A battery module slides rearward into a bare steel bay and has to earth to it on both sides. This part makes the contact on one side. The gap there is 0.5 mm with the module centred, and anything from 0 to 1.0 mm in use.

It mounts on the inner face of the module's side wall, which is 1 mm thick. Measure from the middle one of three 2.5 mm locating holes, set 8 mm apart in a vertical row. Four windows, each 9.5 mm long and 4 mm high, are centred 9.25 mm in front of it, at 3.25 and 9.75 mm above and below.

Free room on the inner face: 5.5 mm to the rear, 11.7 mm up, 12.7 mm down, and 3 mm inward.

At every swap the contact may be pressed flush with the wall, and it must spring back. Each module takes two, so 40,000 a year.

The contact must follow a gap that varies by 1 mm, so it is a spring: 301 stainless, 0.15 mm thick, stamped in one piece with four fingers.

Each finger's crest stands 1.3 mm outside the wall. At the widest gap, 1.0 mm, it is still squeezed by 0.3 mm.

From the spine to the crest a finger is 7.5 mm long. Pressed flush, its root sees 1.5 x 190,000 x 0.15 x 1.3 / 7.5² = about 990 MPa, so the strip must be hard-rolled. At 0.3 mm thick the stress would double and the finger would stay bent.

The fingers are rooted at the rear and rise forward at 22°, so the bay's edge meets a gentle ramp as the module goes in. Their tips turn back about 0.6 mm below the wall's outer face, where nothing can catch them. At 3 mm wide they have 0.5 mm free on each side in the windows.

The flat spine, 22.5 x 7 mm, repeats the three locating holes and has room for spot welds between them.

The model, in FreeCAD:

```python
"""Finger strip, drawn lying flat.

From the middle locating hole, on the wall's inner face: x along the row of holes,
y to the rear, z outward. Only FINGER_Z, JIG_Z and JIG_Y are measured from the
module's lower front edge, as heights and as a distance to the rear.
"""

import math

import FreeCAD as App
import Part
from FreeCAD import Vector

HEIGHT = 30
FINGER_Z = [5 + 6.5 * i for i in range(4)]
FINGERS_MID = sum(FINGER_Z) / len(FINGER_Z)
JIG_Y, JIG_D = 20.5, 2.5
JIG_Z = [FINGERS_MID + 8 * i for i in (-1, 0, 1)]
FINGER_T, FINGER_R, FINGER_W, SPINE = 0.15, 1, 3, 3.5
FINGER = [(SPINE, -FINGER_T / 2), (-5, -FINGER_T / 2), (-11.2, 2.4), (-13.5, 0.3)]


def side(points):
    """Straight edges through the points, with a three-point arc at each bend."""
    edges = [Part.makeLine(points[0], points[1])]
    for i in range(1, len(points) - 1, 3):
        edges.append(Part.Arc(*points[i:i + 3]).toShape())
        edges.append(Part.makeLine(points[i + 2], points[i + 3]))
    return edges


def bent(line, thickness, radius):
    """The section of a sheet that is bent along its middle line."""
    points = [Vector(0, y, z) for y, z in line]
    along = [(b - a).normalize() for a, b in zip(points, points[1:])]
    across = [Vector(1, 0, 0).cross(u) for u in along]
    r = radius + thickness / 2

    # points of the middle line, each with its normal
    middle = [(points[0], across[0])]
    for i, corner in enumerate(points[1:-1]):
        u, v = along[i], along[i + 1]
        half = u.getAngle(v) / 2
        inward = (v - u).normalize()
        middle.append((corner - u * (r * math.tan(half)), across[i]))
        middle.append((corner + inward * (r / math.cos(half) - r),
                       (across[i] + across[i + 1]).normalize()))
        middle.append((corner + v * (r * math.tan(half)), across[i + 1]))
    middle.append((points[-1], across[-1]))

    left = [p + n * (thickness / 2) for p, n in middle]
    right = [p - n * (thickness / 2) for p, n in reversed(middle)]
    edges = side(left) + [Part.makeLine(left[-1], right[0])]
    edges += side(right) + [Part.makeLine(right[-1], left[0])]
    return Part.Face(Part.Wire(edges))


section = bent(FINGER, FINGER_T, FINGER_R)
section.translate(Vector(-HEIGHT / 2, 0, 0))
sheet = section.extrude(Vector(HEIGHT, 0, 0))

length = FINGER_Z[-1] - FINGER_Z[0] + FINGER_W
spine = Part.makeBox(length, 2 * SPINE, 10, Vector(-length / 2, -SPINE, -5))
fingers = [
    Part.makeBox(FINGER_W, 2 * JIG_Y, 10,
                 Vector(z - FINGERS_MID - FINGER_W / 2, -JIG_Y, -5))
    for z in FINGER_Z
]
holes = [
    Part.makeCylinder(JIG_D / 2, 10, Vector(z - FINGERS_MID, 0, -5))
    for z in JIG_Z
]
outline = spine.multiFuse(fingers).removeSplitter().cut(holes)

result = sheet.common(outline).removeSplitter()
Part.show(result)
```
